A turntable's controller board stands upright beside the air outlet, with its jacks poking through the case's side wall. This part carries it. Datum: board's middle across (y), base's top (height), board's soldered face (x, positive toward the outlet).

- Board: 100 wide, 110 high, middle at height 65. M3 holes at y -20 and 44, heights 17 and 113.
- Jacks along the edge at y = -50; their soldered pins stick out of the back as far in as y = -34.
- Base: two 5.5 mm holes for M4 screws from below, at x = -4.4, y = -10 and 34.
- The case's lower flange starts at x = 12.6.
- Two USB sockets in the outlet's wall, 16 mm across at the back, reach in to x = 11.6, at y = -15, heights 82 and 112.
- The board must be shifted to meet the wall's openings. Plug forces go into the wall.
- Air should reach the board's back.
- Goes in from above, board fitted.

The board needs a stiff upright behind it and a foot to adjust, so I fold one angle from 2 mm galvanised sheet, laser-cut.

The web's near face stands 6 mm behind the board, on M3 standoffs 8 mm long, pressed into four 4.2 mm holes. That clears the soldered pins and still leaves 4.6 mm to the case's flange and 3.6 mm to the USB sockets. It runs from y = -26 to 50, so it ends 8 mm short of the jacks' pins and stays out of their way altogether. It is 119 mm high.

A window of 44 × 72 mm opens the middle to the air and leaves a strip 16 mm wide on either side.

The foot is 20 mm long and turns under the board, where the base's holes are. It carries two clinched M4 nuts. With M4 screws in 5.5 mm holes the whole tray can move 0.75 mm each way, until the jacks sit in their openings; then it is tightened from below.

CAD program (CadQuery, mm):

```python
"""Board tray. Angle that holds the controller upright. Its far face is x = 0, the board's middle y = 0."""

import cadquery as cq

WALL = 2
BASE_TOP = 39
JACK_X = 119.5
JACK_H = 12.6
BEND_R = 2
BOARD_AT = (-90, 104)
BOARD_T = 1.6
STANDOFF = 8
BOARD_FACE = JACK_X + JACK_H / 2
BOARD_UNDER = BOARD_FACE + BOARD_T
BOARD_HOLES = [(u, v) for u in (-44, 20) for v in (-48, 48)]
TRAY_X, TRAY_Y, TRAY_TOP, TRAY_FOOT, TRAY_WINDOW = BOARD_UNDER + STANDOFF, (-116, -40), 158, 20, (44, 72)
TRAY_SCREWS = [(123, -100), (123, -56)]
CLINCH = {4: (5.4, 7.9, 2), 5: (6.4, 8.7, 2), 6: (8.7, 11, 4)}  # hole, body, height
STANDOFF_D = {3: 4.2, 4: 7.1}

(y0, y1), top = (y - BOARD_AT[0] for y in TRAY_Y), TRAY_TOP - BASE_TOP
bend = BEND_R + WALL

tray = (
    cq.Workplane("XZ", origin=(0, y1, 0))
    .moveTo(-TRAY_FOOT, 0)
    .lineTo(-bend, 0)
    .radiusArc((0, bend), -bend)
    .lineTo(0, top)
    .lineTo(-WALL, top)
    .lineTo(-WALL, bend)
    .radiusArc((-bend, WALL), BEND_R)
    .lineTo(-TRAY_FOOT, WALL)
    .close()
    .extrude(y1 - y0)
    .edges("|X and >Z")
    .fillet(4)
)

window = (
    cq.Workplane("YZ", origin=(0, (y0 + y1) / 2, BOARD_AT[1] - BASE_TOP))
    .rect(*TRAY_WINDOW)
    .extrude(-TRAY_FOOT)
    .edges("|X")
    .fillet(6)
)
board_holes = (
    cq.Workplane("YZ")
    .pushPoints([(-u, BOARD_AT[1] + v - BASE_TOP) for u, v in BOARD_HOLES])
    .circle(STANDOFF_D[3] / 2)
    .extrude(-TRAY_FOOT)
)
screw_holes = (
    cq.Workplane("XY")
    .pushPoints([(x - TRAY_X, y - BOARD_AT[0]) for x, y in TRAY_SCREWS])
    .circle(CLINCH[4][0] / 2)
    .extrude(WALL)
)

result = tray.cut(window).cut(board_holes).cut(screw_holes)
```
